This is the motor-driven rotor of a two-lobe vacuum booster. It turns at 2,930 rpm under 36 N·m in a bore of 260.6, 504 long, with 0.8 total end gap. An equal rotor turns against it on 168 centres, a quarter turn out of step; keep 0.3 at the tips and 0.4 between lobes.

Distances run outward from each lobe end.
- Both ends: seal rings of 56 bore up to 50, then a bearing of 55 bore, 33.3 wide.
- Gear end: from 83.3, a gear of 50 bore, 49 long, key 14 x 9 x 36, clamped by a washer and M16 screw.
- Motor end: M55 x 2 lock nut from 83.3, 14 wide; shrunk seal track of 45 bore from 178 to 234 over a 42 x 2 O-ring; coupling hub of 42 bore, 50 long, ending at 308.65, key 12 x 8 x 40.

Its lobes work in vacuum and may not trap air. We build 200 a year.

Lobes and shafts are one ductile iron casting, so journals and lobe ends can be ground between the same centres. A joint between shaft and lobes would add its own error to gaps of 0.3 and 0.4. The centre in each shaft end is a 60° cone, 21 wide at the end face and 17 wide at 3.5 deep, then a plain 17 bore to 7 deep, with the M16 thread starting below that. In a 90° cone that ran into the thread, a usual 60° centre would ride on the thread's edge. The centre's point narrows to the thread's 14 core only at 6.1 deep, so without the plain bore it would ride on the thread even in a 60° cone.

Round tips of 46 radius and waists of 46.4 are joined by involutes. Tip and waist reach 130 + 37.6 = 167.6 on 168 centres, which leaves the 0.4 gap. The lobes are 503.2 long.

A 64 mm hole runs through each lobe. The pair saves 23 kg (2 x 3,217 mm² x 503.2 mm x 7.1 g/cm³), leaves 14 at the tips, and is open at both ends so that no air is trapped.

The shaft steps down outward, so every piece slides on from its end. Journals are 55.01 for a light press. The track seat is 45.03 for the shrink fit, with a 42 mm groove for the O-ring. Torque hardly loads the shaft: at the keyed coupling seat, with a 37 mm core, it gives about 4 MPa.

The part in OpenSCAD (millimetres):

```openscad
// Drive rotor. The origin is on the axis, midway along the lobes, with the motor end up; each shaft's own profile starts at its lobe end.

$fn = 96;

CENTRES = 168;
HALF_C = CENTRES / 2;
AXES = [[-HALF_C, 0], [HALF_C, 0]];
CASING_L = 504;
ROTOR_D = 260;
LOBE_GAP = 0.4;
LOBE_CORE_D = 64;
FIXED_GAP = 0.15;
FREE_GAP = 0.65;  // the free end has room for rotors 105 K warmer than the casing
ROTOR_L = CASING_L - FIXED_GAP - FREE_GAP;
BEARING_BORE = 55;
K5 = 0.01;  // journals lie in the middle of ISO k5
HUB_BORE = 50;
SNUG = 0.01;  // play under the gears
SLIP = 0.03;  // play under other pieces
SLEEVE_SEAT_D = 56;
JOURNAL_D = BEARING_BORE + K5;
HUB_SEAT_D = HUB_BORE - SNUG;
CENTRE_D = 21;
CENTRE_BORE = 17;  // plain, between the centre's cone and the thread
CENTRE_BORE_TO = 7;  // keeps the thread clear of the grinding centre's point
CENTRE_CONE_H = (CENTRE_D - CENTRE_BORE) / 2 / tan(30);  // a 60 degree cone
PLATE_T = 85;
SHOULDER = 50;
BEARING_W = 33.3;
HUB_AT = SHOULDER + BEARING_W;
HUB_L = 49;
SHAFT_END = HUB_AT + HUB_L - 2;
KEY_W = 14;
KEY_H = 9;
KEY_L = 36;
KEY_SINK = 5.5;
KEY_AT = HUB_AT + 24;
DRIVE_COVER_L = 109;
LOCK_D = 55;
LOCK_RELIEF_D = 52;
LOCK_END = HUB_AT + 19;
NECK_D = 51;
TRACK_BORE = 45;
TRACK_TIGHT = 0.03;
TRACK_AT = 178;
TRACK_L = 56;
TRACK_GROOVE_D = 42;
TRACK_GROOVE_W = 3;
TRACK_GROOVE_AT = TRACK_AT + 5;
TRACK_SEAT_D = TRACK_BORE + TRACK_TIGHT;
LANTERN_L = 250;
MOTOR_SHAFT_D = 42;
MOTOR_SHAFT_L = 110;
COUPLING_L = 50;
COUPLING_GAP = 26;
DRIVE_KEY_W = 12;
DRIVE_KEY_H = 8;
DRIVE_KEY_L = 40;
DRIVE_KEY_SINK = 5;
MOTOR_AT = DRIVE_COVER_L + LANTERN_L;
DRIVE_END = FREE_GAP + PLATE_T + MOTOR_AT - MOTOR_SHAFT_L - COUPLING_GAP;
COUPLING_SEAT_D = MOTOR_SHAFT_D - SLIP;
eps = 0.1;

function polar(r, angle, about = [0, 0]) = about + r * [cos(angle), sin(angle)];

// A solid of revolution about z, from [diameter, z] corners.
module turned(profile) {
    rotate_extrude()
        polygon([for (p = profile) [p[0] / 2, p[1]]]);
}

// A tapped hole over its core drill, from z = 0 down.
module tapped(d, pitch, thread, depth) {
    core = d - pitch;
    turned([[0, eps], [0, -depth - 0.3 * core], [core, -depth],
            [core, -thread], [d, -thread], [d, eps]]);
}

module ring(bore, outside, width) {
    turned([[bore, 0], [outside, 0], [outside, width], [bore, width]]);
}

module key_seat(shaft_d, sink, at) {
    translate([shaft_d / 2 - sink, 0, at])
        rotate([0, 90, 0])
            children();
}

// Two lobes: round tips and waists on the pitch circle, joined by involutes, each half a lobe gap under size.
module lobe_outline() {
    tip = ROTOR_D / 2 - HALF_C;
    waist = ROTOR_D / 2 - HALF_C + LOBE_GAP;
    base = 2 * (tip + waist) / PI;
    lean = acos(base / HALF_C);
    string = sqrt(pow(HALF_C, 2) - pow(base, 2)) + tip;
    steps = 16;
    quarter = [
        [0, 0],
        for (i = [0 : steps - 1]) polar(tip, (90 - lean) * i / steps, [HALF_C, 0]),
        for (a = [0 : 2 : 90])
            polar(string - base * a * PI / 180, a - lean + 90, polar(base, a - lean)),
        for (i = [1 : steps]) polar(waist, -lean - (90 - lean) * i / steps, [0, HALF_C])
    ];
    for (x = [0, 1], y = [0, 1])
        mirror([x, 0]) mirror([0, y])
            polygon(quarter);
}

JOURNAL = [[SLEEVE_SEAT_D, 0], [SLEEVE_SEAT_D, SHOULDER - 2],
           [JOURNAL_D, SHOULDER - 1], [JOURNAL_D, HUB_AT - 2]];
SHAFT = concat(JOURNAL, [
    [JOURNAL_D - 2, HUB_AT - 1], [HUB_SEAT_D, HUB_AT - 1],
    [HUB_SEAT_D, SHAFT_END - 1], [HUB_SEAT_D - 2, SHAFT_END]]);
LOCK_RELIEF = [[LOCK_RELIEF_D, HUB_AT - 2], [LOCK_RELIEF_D, HUB_AT + 2]];
DRIVE_SHAFT = concat(JOURNAL, LOCK_RELIEF, [
    [LOCK_D, HUB_AT + 2], [LOCK_D, LOCK_END - 2], [NECK_D, LOCK_END], [NECK_D, TRACK_AT],
    [TRACK_SEAT_D, TRACK_AT], [TRACK_SEAT_D, TRACK_AT + TRACK_L],
    [COUPLING_SEAT_D, TRACK_AT + TRACK_L + 4],
    [COUPLING_SEAT_D, DRIVE_END - 1], [COUPLING_SEAT_D - 2, DRIVE_END]]);

// A shaft with its foot sunk into the lobes, and a tapped centre in its end.
module shaft_with_centre(shaft) {
    length = shaft[len(shaft) - 1][1];
    difference() {
        turned(concat([[0, -eps], [SLEEVE_SEAT_D, -eps]], shaft, [[0, length]]));
        translate([0, 0, length]) {
            tapped(16, 2, 32, 38);
            turned([[0, -CENTRE_BORE_TO], [CENTRE_BORE, -CENTRE_BORE_TO], [CENTRE_BORE, -CENTRE_CONE_H],
                    [CENTRE_D, 0], [CENTRE_D, eps], [0, eps]]);
        }
    }
}

module short_end() {
    difference() {
        shaft_with_centre(SHAFT);
        key_seat(HUB_BORE, KEY_SINK, KEY_AT)
            make_key(KEY_W, KEY_H, KEY_L);
    }
}

module long_end() {
    difference() {
        shaft_with_centre(DRIVE_SHAFT);
        key_seat(MOTOR_SHAFT_D, DRIVE_KEY_SINK, DRIVE_END - COUPLING_L / 2)
            make_key(DRIVE_KEY_W, DRIVE_KEY_H, DRIVE_KEY_L);
        translate([0, 0, TRACK_GROOVE_AT])  // for the O-ring under the track sleeve
            ring(TRACK_GROOVE_D, NECK_D, TRACK_GROOVE_W);
    }
}

// Hollow lobes, open at their ends so that they trap no air, in one piece with both shafts.
module rotor() {
    linear_extrude(height = ROTOR_L, center = true)
        difference() {
            lobe_outline();
            for (axis = AXES)
                translate(axis) circle(d = LOBE_CORE_D);
        }
    translate([0, 0, ROTOR_L / 2]) long_end();
    rotate([180, 0, 0]) translate([0, 0, ROTOR_L / 2]) short_end();
}

module make_key(width, height, length) {
    linear_extrude(height = height)
        hull()
            for (side = [-1, 1])
                translate([side * (length - width) / 2, 0]) circle(d = width);
}

rotor();
```
